- Connects the shoulder reducer of a robot arm to the cheek of the turret beside it.
- Datum: joint axis and the reducer's output face, with outward as positive.
- Reducer: a Ø58 boss, which stands 2 mm over the fixed housing round it, and eight M8 threads on Ø42.
- Cheek: a Ø66 H7 bore, then a flat seat at +19.2 mm inside a Ø89 recess. The seat can be drilled and tapped.
- A cap closes the recess. It needs a flat ring, up to Ø88, at +31.2 mm for its gasket, and four M4 threads on Ø76 at 90°.
- The arm already stands between the cheeks when this part goes in, so it must enter from outside.
- Load: 217 Nm peak about the axis, reversing, with up to 1.2 kN across it.
- Between arm and cheek lies a 3 mm gap, open to the paint mist and solvent of a spray booth.
- Yearly need: 200.

Entry from outside asks for a stepped plug: a Ø66 neck that slides through the cheek, and a Ø88 flange that stops on the seat. All main faces are round about one axis, so it is turned from 6061-T6 bar and then drilled.

A Ø58 recess, 1.5 mm deep, centres it on the reducer. This joint lies in the booth's air, so it is closed with sealant. The 10 mm web behind takes eight M8 screws; each sees 217 / 0.021 / 8 = 1.3 kN. The neck is bored to Ø57 so that their heads go in, which leaves a 4.5 mm wall. Shear there is about 9 MPa.

The flange is 12 mm thick and has eight M5 screws on Ø76, 0.7 kN each. They stand in four pairs, which leaves room between the pairs for the cap's M4 threads. Their heads are sunk 5.5 mm, so the gasket face stays flat. The neck has at least 0.02 mm of play in the bore, so it only centres the flange. The cross load adds 1.2 / 8 = 0.15 kN a screw, 0.9 kN in all, and friction under the flange carries it: screws of class 12.9, tightened to 9 Nm, press with about 9 kN each, which holds 1.3 kN at a friction of 0.15.

The model, in build123d:

```python
"""J2 output hub. z = 0 is the neck's inner end, 1.5 mm inward of the reducer's output face; +Z points outward."""

import math
from typing import NamedTuple
from build123d import *

J2_FORWARD = 75
J2_HEIGHT = 450
STOCK = 2  # on cast faces that are machined
LEAD_IN = 0.5
FIT = 0.02  # off the diameter of a pilot
SEATED = 0.8
PITCH = {2.5: 0.45, 3: 0.5, 4: 0.7, 5: 0.8, 6: 1, 8: 1.25, 10: 1.5, 16: 2}
CLEARANCE = {2.5: 2.9, 3: 3.4, 4: 4.5, 5: 5.5, 6: 6.6, 8: 9, 10: 11}
HEAD = {2.5: 4.5, 3: 5.5, 4: 7, 5: 8.5, 6: 10, 8: 13, 10: 16}  # ISO 4762
DRILL_POINT = 140


class Side(NamedTuple):
    """A flat face of a piece: its two axes, and the way out of the metal."""

    origin: Vector
    u: Vector
    v: Vector
    out: Vector

    def at(self, u, v, height=0):
        return self.origin + self.u * u + self.v * v + self.out * height

    def raised(self, height):
        return self._replace(origin=self.at(0, 0, height))

    def flipped(self):
        return self._replace(out=-self.out)

    def place(self, u=0, v=0, height=0):
        return Plane(self.at(u, v, height), x_dir=self.u, z_dir=self.out).location

    def seen_from(self, place):
        """The same face in the coordinates of a piece that stands at place."""
        back = place.inverse()
        move = lambda p: (back * Pos(p)).position
        origin = move(self.origin)
        return Side(origin, *(move(self.origin + w) - origin for w in self[1:]))


def side(way, level):
    """The face that looks along way ("+Y"). Points on it are (y, z), (x, z) or (x, y)."""
    axes = [Vector(1, 0, 0), Vector(0, 1, 0), Vector(0, 0, 1)]
    out = axes.pop("XYZ".index(way[1]))
    return Side(out * level, *axes, out if way[0] == "+" else -out)


def polar(r, angle, centre=(0, 0)):
    return centre[0] + r * math.cos(math.radians(angle)), centre[1] + r * math.sin(math.radians(angle))


def ring(d, count, start=0, centre=(0, 0)):
    return [polar(d / 2, start + 360 * k / count, centre) for k in range(count)]


def arcs(corners, inset=0):
    """Centre, radius, first angle and sweep of each corner of an outline that is moved in by inset. A negative radius is a hollow corner."""
    if len(corners) == 1:
        return [(corners[0][:2], corners[0][2] - inset, 0, 360)]
    ways = []
    for (u0, v0, r0), (u1, v1, r1) in zip(corners, corners[1:] + corners[:1]):
        ways.append(math.degrees(math.atan2(v1 - v0, u1 - u0) - math.acos((r0 - r1) / math.hypot(u1 - u0, v1 - v0))))
    found = []
    for (u, v, r), first, last in zip(corners, ways[-1:] + ways, ways):
        sweep = (last - first) % 360 if r > 0 else -((first - last) % 360)
        kept = max(r - inset, min(r, 3)) if r > 0 else r - inset
        centre = polar((r - inset - kept) / math.cos(math.radians(sweep / 2)), first + sweep / 2, (u, v))
        found.append((centre, kept, first, sweep))
    return found


def outline(face, corners, inset=0, height=0):
    rounds = arcs(corners, inset)
    if len(rounds) == 1:
        return Wire.make_circle(rounds[0][1], Plane(face.at(*rounds[0][0], height), x_dir=face.u, z_dir=face.out))
    spots = [[face.at(*polar(r, first + sweep * k / 2, centre), height) for k in range(3)] for centre, r, first, sweep in rounds]
    return Wire([edge for a, b in zip(spots, spots[1:] + spots[:1]) for edge in (Edge.make_three_point_arc(*a), Edge.make_line(a[2], b[0]))])


def lathe(points):
    """The body of revolution about z through (diameter, z)."""
    return Solid.revolve(Face(Wire.make_polygon([(d / 2, 0, z) for d, z in points])), 360, Axis.Z)


class Holes(NamedTuple):
    """Drilled holes. tap: (size, depth); ream: depth of an H7 fit; sink: diameter of a countersink."""

    face: Side
    points: list
    d: float
    depth: float
    tap: tuple = ()
    ream: float = 0
    sink: float = 0

    def solids(self):
        wide, deep = self.tap or (self.d, self.ream)
        core = self.d - 0.2 if self.ream else self.d
        steps = [(self.sink, 0.5), (self.sink, 0), (wide, (wide - self.sink) / 2)] if self.sink else [(wide, 0.5)]
        steps += [(wide, -deep), (core, -deep)] if deep else []
        tip = core / 2 / math.tan(math.radians(DRILL_POINT / 2))
        hole = lathe([(0, 0.5), *steps, (core, -self.depth), (0, -self.depth - tip)])
        return [hole.moved(self.face.place(*p)) for p in self.points]


class Bores(NamedTuple):
    """Flat-bottomed bores, from top over the face down to depth under it. A seat is finished to H7 and has a lead-in at the face."""

    face: Side
    points: list
    d: float
    depth: float
    top: float = STOCK + 1
    seat: bool = False

    def solids(self):
        mouth = [(self.d + 2 * LEAD_IN + 0.2, 0.1), (self.d, -LEAD_IN)] if self.seat else []
        wide = mouth[0][0] if mouth else self.d
        bore = lathe([(0, self.top), (wide, self.top), *mouth, (self.d, -self.depth), (0, -self.depth)])
        return [bore.moved(self.face.place(*p)) for p in self.points]


class Pocket(NamedTuple):
    """A milled pocket or facing cut inside an outline, from top over the face down to depth under it."""

    face: Side
    corners: list
    depth: float = 0
    top: float = STOCK + 1
    island: list = ()

    def solids(self):
        holes = [outline(self.face, self.island, 0, -self.depth)] if self.island else []
        return [Solid.extrude(Face(outline(self.face, self.corners, 0, -self.depth), holes), self.face.out * (self.depth + self.top))]


class Screws(NamedTuple):
    """A set of screws: their heads bear on seat."""

    size: float
    length: float
    seat: Side
    points: list
    kind: str = "ISO4762"

    def places(self, frame=Location()):
        return [frame * self.seat.place(*p) for p in self.points]

    def seen_from(self, place):
        return self._replace(seat=self.seat.seen_from(place))

    def clear(self, through):
        sink = 2.24 * self.size + 0.1 if self.kind == "ISO10642" else 0
        return Holes(self.seat, self.points, CLEARANCE[self.size], through + 0.3, sink=sink)

    def sunk(self, top, d=0):
        return Bores(self.seat, self.points, d or HEAD[self.size] + 1, 0, top)

    def notches(self, corners, top, d):
        """Recesses for the heads, open to the nearest edge of an outline."""
        rim, found = outline(self.seat, corners), []
        for u, v in self.points:
            way = (rim.closest_points(self.seat.at(u, v))[0] - self.seat.at(u, v)).normalized() * d / 2
            found.append(Pocket(self.seat, [(u, v, d / 2), (u + way.dot(self.seat.u), v + way.dot(self.seat.v), d / 2 + 0.5)], 0, top))
        return found

    def tapped(self, grip, through=0):
        """The threads, in a face that lies grip under the heads; through: the wall that they pass."""
        pitch = PITCH[self.size]
        deep = round(through + 2.2 * pitch if through else self.length - grip + 1.6 * pitch, 1)
        return Holes(self.seat.raised(-grip), self.points, self.size - pitch, round(deep + 1.6 * pitch, 1), (self.size, deep))


def machine(cuts):
    """Takes the machined features out of the part that is being built."""
    add([solid for cut in cuts for solid in cut.solids()], mode=Mode.SUBTRACT)


class Reducer(NamedTuple):
    """A strain-wave unit with its crossed roller bearing and its oil seal, greased for life."""

    size: int
    flange_d: float
    flange: float
    body_d: float
    body: float
    pilot_d: float
    pilot: float
    output_d: float
    circle: float  # of the flange's screws
    count: int
    screw: float
    inner_circle: float
    inner_count: int
    inner_screw: float
    shaft: float
    grams: tuple  # housing, output, wave generator


J2_REDUCER = Reducer(25, 107, 10, 86, 31, 62.5, 2, 58, 96, 10, 5, 42, 8, 8, 14, (800, 520, 180))
J2_AT = (J2_FORWARD, J2_HEIGHT)
CHEEK_FACE = side("+Y", 128)
CAP_D, CAP_THICK, PLUG_D, PLUG_FLANGE = 88, 6, 66, 12
PLUG_SEAT = CHEEK_FACE.raised(-CAP_THICK - SEATED - PLUG_FLANGE)
CAP_SCREWS = Screws(4, 10, CHEEK_FACE.raised(-3.5), ring(76, 4, 77, J2_AT))
PLUG_SCREWS = Screws(5, 16, PLUG_SEAT.raised(6.5), [polar(38, 77 + 90 * k + a, J2_AT) for k in range(4) for a in (28, 62)])
J2_OUTPUT = side("+Y", 90)
J2_OUTPUT_SCREWS = Screws(8, 20, J2_OUTPUT.raised(10), ring(J2_REDUCER.inner_circle, J2_REDUCER.inner_count, 0, J2_AT))


class Turned(NamedTuple):
    """A piece on its own z axis from z = 0: outside and inside are steps, each (diameter, z where it ends); diameter 0 is solid."""

    outside: list
    inside: list = ()
    edge: float = LEAD_IN

    def contour(self, steps, way):
        """The (diameter, z) along the steps, with a chamfer on each edge that stands out; way: 1 outside, -1 inside."""
        free, points, start = -way * 1000, [], 0
        sizes = [free, *(d for d, _ in steps), free]
        for before, (d, end), after in zip(sizes, steps, sizes[2:]):
            first, last = (min(self.edge, abs(d - other) / 4, (end - start) / 3) if d and way * (d - other) > 0 else 0 for other in (before, after))
            points += [(d - 2 * way * first, start), (d, start + first)] if first else [(d, start)]
            points += [(d, end - last), (d - 2 * way * last, end)] if last else [(d, end)]
            start = end
        return points

    def section(self):
        inside = self.contour(self.inside or [(0, self.outside[-1][1])], -1)
        return [(d / 2, z) for d, z in self.contour(self.outside, 1) + inside[::-1]]


def drilled_for(screws, place, through):
    """Clearance holes in a piece that stands at place."""
    return screws.seen_from(place).clear(through)


PLUG_PLACE = J2_OUTPUT.place(*J2_AT, -1.5)
PLUG_NECK = PLUG_SEAT.origin.Y - J2_OUTPUT.origin.Y + 1.5
PLUG = Turned([(PLUG_D - FIT, PLUG_NECK), (CAP_D, PLUG_NECK + PLUG_FLANGE)], [(J2_REDUCER.output_d, 1.5), (20, 11.5), (57, PLUG_NECK + PLUG_FLANGE)])
PLUG_CUTS = [drilled_for(J2_OUTPUT_SCREWS, PLUG_PLACE, 10), PLUG_SCREWS.seen_from(PLUG_PLACE).sunk(6, 9.5), drilled_for(PLUG_SCREWS, PLUG_PLACE, 6.5), CAP_SCREWS.seen_from(PLUG_PLACE).tapped(CAP_THICK - 3.5 + SEATED)]


def named(names):
    """A name without a number is the first copy."""
    return [name if name[0] == "@" or name.split("-")[-1].isdigit() else name + "-1" for name in names]


def first(*names):
    return {"put": named(names)}


points = PLUG.section()
cuts = PLUG_CUTS

with BuildPart() as part:
    with BuildSketch(Plane.XZ):
        Polygon(*points, align=None)
    revolve(axis=Axis.Z)
    if cuts:
        machine(cuts)

result = part.part
```
